A slot runs round a pallet robot for its laser scanners, and one length of its inner wall also covers the fuses. This removable length starts 130 mm behind the wheel axle. Its M4 fixings are 150 and 540 mm behind the axle, 134 mm above the floor, on faces 372 mm from the centreline. The bumper's top is at 108 mm and the cover's rim at 160 mm, with the cover's inside 399 mm out. The frame's end wall reaches 592 mm behind the axle, the cover's corner is cut at 45° from 620 mm, and its side is recessed forward of 147 mm. The battery switch's 22 mm neck comes through 348 mm behind the axle, at the height of the fixings. Its key comes out only when the switch is off, and has a wing 34 mm long that turns in the slot. The fuses must stay shut until the key is drawn. 150 a year, for indoor use.

The wall, floor and roof of the slot are one piece of 2 mm 5052 aluminium, laser cut and bent to a U. It is 47 mm high, from 111 to 158 mm above the floor, so it clears the bumper and the cover's rim. Its flanges reach out to 399 mm, level with the inside of the cover.

The hole for the switch is 26 mm. That clears the neck by 2 mm all round but does not let the 34 mm wing through, so the channel comes off only after the key is out and the battery is cut off. Two screws then free it. When the wing stands upright it has 4 mm or more to each flange.

At the robot's corner the flanges run past the end of the wall and are cut at 45°. The upper one is trimmed at its other end, where the cover is recessed.

CAD program (OpenSCAD, mm):

```openscad
// Service channel. The corner channel of the right side. Once the main switch's key is drawn, two screws free it and the fuses lie open.
//
// The origin is on the floor and the centreline, at the wheel axle; the robot's rear is at -x and its right at -y.

$fn = 96;
eps = 0.01;

CLEAR_4 = 4.5;  // clearance hole to ISO 273
COVER_CORNER = 50;
RECESS_X = 147;
RECESS_Y = 386;
END_X = 588;
END_T = 4;
SLOT_Y = 374;
SLOT_BOTTOM = 111;
SLOT_TOP = 158;
SLOT_T = 2;
LEDGE_X = 667;
LEDGE_Y = 399;
SCAN_Z = 134;
SEAM_X = 130;
SEAM = 1;  // the wall of the slot is a sheet of its own before each wheel
GUARD_SCREW_X = -150;
STAY_SCREW_X = -540;
MAIN_SWITCH_X = 348;
MAIN_NECK_HOLE = 26;

END_OUT = END_X + END_T;
LEDGE_CORNER = LEDGE_X + LEDGE_Y - COVER_CORNER;  // |x| + |y| along the flanges' cut corner


// A rectangle with rounded corners.
module window(x0, x1, y0, y1, radius) {
    offset(r = radius) offset(delta = -radius)
        translate([x0, y0]) square([x1 - x0, y1 - y0]);
}

// The section of the bent sheet, as (y, z); its flanges run on past the ledge.
module folded() {
    difference() {
        window(-LEDGE_Y - 10, SLOT_T - SLOT_Y, SLOT_BOTTOM, SLOT_TOP, 2 * SLOT_T);
        window(-LEDGE_Y - 20, -SLOT_Y, SLOT_BOTTOM + SLOT_T, SLOT_TOP - SLOT_T, SLOT_T);
    }
}

// A hole through the wall, along y.
module hole(x, diameter) {
    translate([x, 0, SCAN_Z]) rotate([90, 0, 0])
        cylinder(d = diameter, h = LEDGE_Y);
}

// The length of the slot's right wall from the rear end to x1.
module channel(x1) {
    heel = -SLOT_Y - SLOT_T - 1;
    difference() {
        intersection() {
            translate([-LEDGE_X, 0, 0]) rotate([90, 0, 90])
                linear_extrude(LEDGE_X) folded();
            linear_extrude(SLOT_TOP + 1)
                polygon([
                    [-END_OUT, 0],
                    [x1, 0],
                    [x1, -LEDGE_Y],
                    [LEDGE_Y - LEDGE_CORNER, -LEDGE_Y],
                    [-heel - LEDGE_CORNER, heel],
                    [-END_OUT, heel]
                ]);
        }
        // the upper flange follows the cover's recess
        translate([0, 0, SLOT_TOP - SLOT_T - eps])
            linear_extrude(SLOT_T + 2 * eps)
                polygon([
                    [-RECESS_X, -LEDGE_Y - 1],
                    [RECESS_X, -LEDGE_Y - 1],
                    [RECESS_X, -LEDGE_Y],
                    [RECESS_X - 30, -RECESS_Y],
                    [30 - RECESS_X, -RECESS_Y],
                    [-RECESS_X, -LEDGE_Y]
                ]);
        for (x = [GUARD_SCREW_X, STAY_SCREW_X])
            hole(x, CLEAR_4);
    }
}

difference() {
    channel(-SEAM_X - SEAM / 2);
    hole(-MAIN_SWITCH_X, MAIN_NECK_HOLE);
}
```
